The hub carries two folding blades on a drone's motor. Datum: the motor cap's flat top, on the shaft's axis.

Below: a 16 mm shaft pilot stands 5 mm up, and four M5 x 20 screws at radius 17 must reach through the 4 mm cap into a 5.5 mm flange.

Above: each blade root is 12 mm thick and 42 wide, and pivots 48 mm from the axis on a 16 mm steel sleeve. With its washers and a 31.5 mm disc spring it needs a gap of 16.1 mm. A bridge clamp closes the gap from above and takes the sleeves' upper ends. One M8 screw at each pivot pulls it down, and it must seat on the sleeves, not on the hub.

A blade weighs 0.36 kg, centred about 320 mm from the axis, at up to 2700 rpm. Together the blades lift 746 N. Weather and chemicals apply; 12,000 a year.

Each blade pulls outward with 0.36 kg x 0.32 m x (283 rad/s)² = 9.2 kN. Hub and clamp share it through the sleeve, so 4.6 kN press on the hub's recess. That is 16 mm wide and bears over 2.5 mm of depth: 115 MPa, with the lift's bending on top. I choose 7075-T6 and mill it from flat bar, with pilot bore and pivots in one set-up for balance.

The arms are 12 mm thick and 38 wide, which supports the whole disc spring. Under each recess is an M8 thread, so the screw only clamps and the sleeve takes the pull.

A 47 mm boss rises in the middle and stops 0.2 mm short of the clamp. The clamp therefore seats on the sleeves and never lands on the hub, while the springs press the blades. The boss also stops a blade that is folded right round.

The M5 heads sink into the boss, onto a floor 10.5 mm thick, which gives the 20 mm screws their full reach.

CAD program (build123d, mm):

```python
"""Propeller hub. z runs up the shaft's axis; the motor cap's flat top, the datum, is at z = 88."""

import math
from build123d import *

CLEAR = {3: 3.4, 4: 4.5, 5: 5.5, 6: 6.6, 8: 8.5}
LEAD_IN = 0.5
CAP_Z = 84
CAP_T = 4
SHAFT_FLANGE_Z, SHAFT_PILOT, HUB_SCREW_R = 78.5, 16, 17
HUB_Z = CAP_Z + CAP_T
HUB_T = 12
PIVOT_R = 48
BLADE_T = 12
WASHER_T = 1
PIVOT_D = 16
PIVOT_SPIGOT = 3
SPRING_H = 1.1
BLADE_Z = HUB_Z + HUB_T + SPRING_H + 2 * WASHER_T + BLADE_T / 2
BRIDGE_Z = BLADE_Z + BLADE_T / 2 + WASHER_T
UP = Location()
STANDING, HANGING = (Align.CENTER, Align.CENTER, Align.MIN), (Align.CENTER, Align.CENTER, Align.MAX)


def spots(points, z, way=UP, frame=UP):
    """Places at the points of a level, each with its z axis turned the given way."""
    return [frame * Pos(x, y, z) * way for x, y in points]


def circle_of(r, count, first=0):
    return [(r * math.cos(math.radians(first + 360 * k / count)), r * math.sin(math.radians(first + 360 * k / count))) for k in range(count)]


def holes(places, d, depth):
    with Locations(*places):
        Cylinder(d / 2, depth, align=HANGING, mode=Mode.SUBTRACT)


def lead_in(places, d, size=LEAD_IN):
    with Locations(*places):
        Cone(d / 2, d / 2 + size, size, align=HANGING, mode=Mode.SUBTRACT)


def rod(d, z0, z1, frame=UP, mode=Mode.ADD):
    with Locations(frame * Pos(0, 0, z0)):
        Cylinder(d / 2, z1 - z0, align=STANDING, mode=mode)


def level(z):
    return Plane.XY.offset(z)


def hub_screws():
    return circle_of(HUB_SCREW_R, 4, 45)


def pivots():
    return [(PIVOT_R, 0), (-PIVOT_R, 0)]


with BuildPart() as hub:
    with BuildSketch(level(HUB_Z)) as plan:
        SlotCenterToCenter(2 * PIVOT_R, 38)
        Circle(24)
        fillet(plan.vertices().filter_by(lambda v: 1 < abs(v.X) < 20), 10)
    extrude(amount=HUB_T)
    rod(47, HUB_Z, BRIDGE_Z - 0.2)
    holes([Pos(0, 0, BRIDGE_Z)], SHAFT_PILOT, BRIDGE_Z - HUB_Z)
    holes(spots(hub_screws(), BRIDGE_Z), 9.5, BRIDGE_Z - SHAFT_FLANGE_Z - 20)
    holes(spots(hub_screws(), BRIDGE_Z), CLEAR[5], BRIDGE_Z - HUB_Z)
    holes(spots(pivots(), HUB_Z + HUB_T), 8, HUB_T)
    holes(spots(pivots(), HUB_Z + HUB_T), PIVOT_D, PIVOT_SPIGOT)
    lead_in(spots(pivots(), HUB_Z + HUB_T) + [Pos(0, 0, BRIDGE_Z - 0.2)], PIVOT_D)

result = hub.part
```
